Behind the pressure plate of a blotting press sits a heat sink that also passes the springs' force to the plate. Datum: middle of its flat underside, y rearward.

- Heat: 150 W at worst for 8 minutes, held to 70 °C. A 40 mm fan in the roof, at (0, 33), draws air along y from the front, 11 m³/h at most.
- Plate: 80 x 200 mm, under a 0.5 mm thermal pad. M3 studs with 4.5 mm bases 0.8 mm high stand at (±32, ±50).
- Springs, 11 mm outside, and M5 shoulder screws with 9.5 mm of thread seat 10.5 mm up at (±32, ±75).
- A 10 mm guide column presses in at the middle. It takes 140 N acting 23.5 mm off-centre, 3.3 N m.
- Sensors: M4, 6 mm of thread, at (0, -69) and (0, -88).
- Seal: a rubber band round the foot, inside 76 x 196 mm, needs pressing down along both sides from 4 mm up.
- Room: 82 x 202 mm. A roof lies 27 mm up, and the sink rises 5 mm toward it.
- 6,000 a year.

At full power for 8 minutes the sink receives 150 x 480 = 72 kJ. Its 0.47 kg stores about 420 J/K and would warm by 171 K alone, so it needs fins in the fan's air.

Air and fins run the same way, which makes this one extruded section, sawn to 196 mm. Twenty-five fins rise to 21 mm, which leaves 6 mm below the roof for the 5 mm of travel. They taper from 1.1 to 0.7 mm and stand 3 mm apart, on a 4.5 mm base and on the rails, where they are milled away round screws, sensors and column. The gaps are up to eight times as deep as wide, which an extruder of heat sinks can still press.

Eight thicker fins, 5.4 mm apart, are too few to hold 70 °C. Their 0.06 m² in the air, at some 30 W/m²K, sheds 1.8 W/K. After 8 minutes such a sink, which stores 390 J/K, is 150/1.8 x (1 - e^(-480 x 1.8/390)) = 74 K above the room, even if the air stayed cool: about 100 °C in a room at 25 °C, 30 K too hot. The 25 fins have 0.12 m² in the air, at some 50 W/m²K, and pass 6 W/K to it.

With the brief's fan that still misses 70 °C. Its 11 m³/h take up 3.5 W/K, so the sink sheds 3.5 x (1 - e^(-6/3.5)) = 2.9 W/K at best and ends 150/2.9 x (1 - e^(-480 x 2.9/420)) = 50 K above the room, at 75 °C. The end behind the fan, which gets little air, runs hotter still. Even a perfect sink, which warms the air to its own temperature, needs 10 of the 11 m³/h, and no fan passes so much of its most through fins.

So no cure lies within the brief, and the lead engineer must choose: a stronger fan, or less than 150 W for 8 minutes. The fins are drawn for the stronger fan, which asks this of the designers of roof and lid. The fan must move to the rear end, to (0, 78), where a cable clip has to make room, and draw 22 m³/h through the fins, against some 200 Pa in them alone. Soft flaps under the roof must keep the air from passing above and beside them. The lid's slots, now 150 mm² at the front and 500 mm² at the back, must open to 1,000 mm² each, or the air would have to enter at 40 m/s.

That air takes up 7 W/K, so the sink sheds 7 x (1 - e^(-6/7)) = 4 W/K and ends 150/4 x (1 - e^(-480 x 4/420)) = 37 K above the room, at 62 °C on average; a trial at 150 W must show that its rear end, where the air is warmest, stays below 70 °C too. No fan of that strength has been chosen yet, or shown to fit above the roof.

Three rails, 10.5 mm thick, take everything that screws or presses in. The outer two seat springs and shoulder screws and are drilled for the plate's studs, with countersinks below for the studs' bases. The middle one holds sensors and column. With 10 mm of hold, the column presses on its bore with 6 x 3,300/(10 x 10²) = 20 MPa, which 6063-T6 bears easily.

Along each side the outer rail overhangs by 1 mm, 4 mm up, and so holds the seal down without extra parts.

The model, in build123d:

```python
"""Heat sink. The datum, the middle of its underside, lies at (0, 57, 122)."""

import math
from build123d import *

CUT = Mode.SUBTRACT
SIDES = (-1, 1)
DRAFT = 1
STATION_Y = 57
PLATE_T = 1.5
PLATE_Z = 120
PAD_T, SINK_W, SINK_L, SINK_BASE, RAIL_W, RAIL_Z = 0.5, 76, 196, 4.5, 12, 132.5
FINS, FIN_PITCH, FIN_T, FIN_Z = (3, 5, 5), 3, 1, 143  # from the middle out, how many have middle rail, base and outer rail on their far side
SCREW_ROOM, MIDDLE_ROOM = 13, 15  # cut from the fins round springs and studs, and round sensors and column
LEDGE_Z = 126
COLUMN_D = 10
PROBES = [(0, -12), (0, -31)]
SINK_Z, RAIL_X = PLATE_Z + PLATE_T + PAD_T, (SINK_W - RAIL_W) / 2
GUIDES = [(s * RAIL_X, STATION_Y + t * 75) for s in SIDES for t in SIDES]
STUDS = [(-s * RAIL_X, STATION_Y + t * 50) for s in SIDES for t in SIDES]
STUD_HOLE = 3.4
STUD_RELIEF = 6.5


def outline(points):
    """A face through (x, y) or (x, y, corner radius)."""
    with BuildSketch() as sketch:
        Polygon(*[p[:2] for p in points], align=None)
        for p in points:
            if len(p) > 2:
                fillet(sketch.vertices().sort_by_distance((*p[:2], 0))[0], p[2])
    return sketch.face()


def drafted(face, start, end, draft=DRAFT, plane=Plane.XY):
    """The face extruded from start to end along the plane's normal, narrowing on its way."""
    solid = Solid.extrude(face, (0, 0, abs(end - start)))
    if draft:
        solid = solid.draft(solid.faces().sort_by(Axis.Z)[1:-1], Plane.XY, draft)
    return plane.offset(start) * (solid if end > start else solid.mirror(Plane.XY))


def pegs(places, d, start, end, draft=0, plane=Plane.XY):
    """A round boss or hole at each place."""
    high = abs(end - start)
    peg = Solid.make_cone(d / 2, d / 2 - high * math.tan(math.radians(draft)), high) if draft else Solid.make_cylinder(d / 2, high)
    return [plane * Location((*p, start), (0 if end > start else 180, 0, 0)) * peg for p in places]


def span(size, middle=0):
    return middle - size / 2, middle + size / 2


def sink_section():
    half, roots = SINK_W / 2, [z for n, z in zip(FINS, (RAIL_Z, SINK_Z + SINK_BASE, RAIL_Z)) for _ in range(n)]
    fins = [(k * FIN_PITCH + dx * FIN_T, z) for k in range(len(roots)) for dx, z in ((-0.55, roots[k - 1]), (-0.35, FIN_Z), (0.35, FIN_Z), (0.55, roots[k]))][2:]  # only the right half of the middle fin
    right = fins + [(half + 1, RAIL_Z), (half + 1, LEDGE_Z), (half, LEDGE_Z), (half, SINK_Z)]
    return [(-x, z) for x, z in right] + right[::-1]


with BuildPart() as sink:
    add(drafted(outline(sink_section()), *span(SINK_L, -STATION_Y), 0, Plane.XZ))
    add(pegs(GUIDES + STUDS, SCREW_ROOM, RAIL_Z, FIN_Z + 1) + pegs([PROBES[0], (0, STATION_Y)], MIDDLE_ROOM, RAIL_Z, FIN_Z + 1), mode=CUT)
    with Locations((0, PROBES[0][1], RAIL_Z)):  # the sensors' room runs out at the front end
        Box(MIDDLE_ROOM, SINK_L / 4, FIN_Z + 1 - RAIL_Z, align=(Align.CENTER, Align.MAX, Align.MIN), mode=CUT)
    add(pegs(GUIDES, 5, SINK_Z, RAIL_Z) + pegs(PROBES, 4, SINK_Z, RAIL_Z) + pegs([(0, STATION_Y)], COLUMN_D - 0.04, SINK_Z, RAIL_Z), mode=CUT)
    with Locations(*[Location((x, y, SINK_Z), (180, 0, 0)) for x, y in STUDS]):
        CounterSinkHole(STUD_HOLE / 2, STUD_RELIEF / 2, RAIL_Z - SINK_Z, 90)

result = sink.part
```
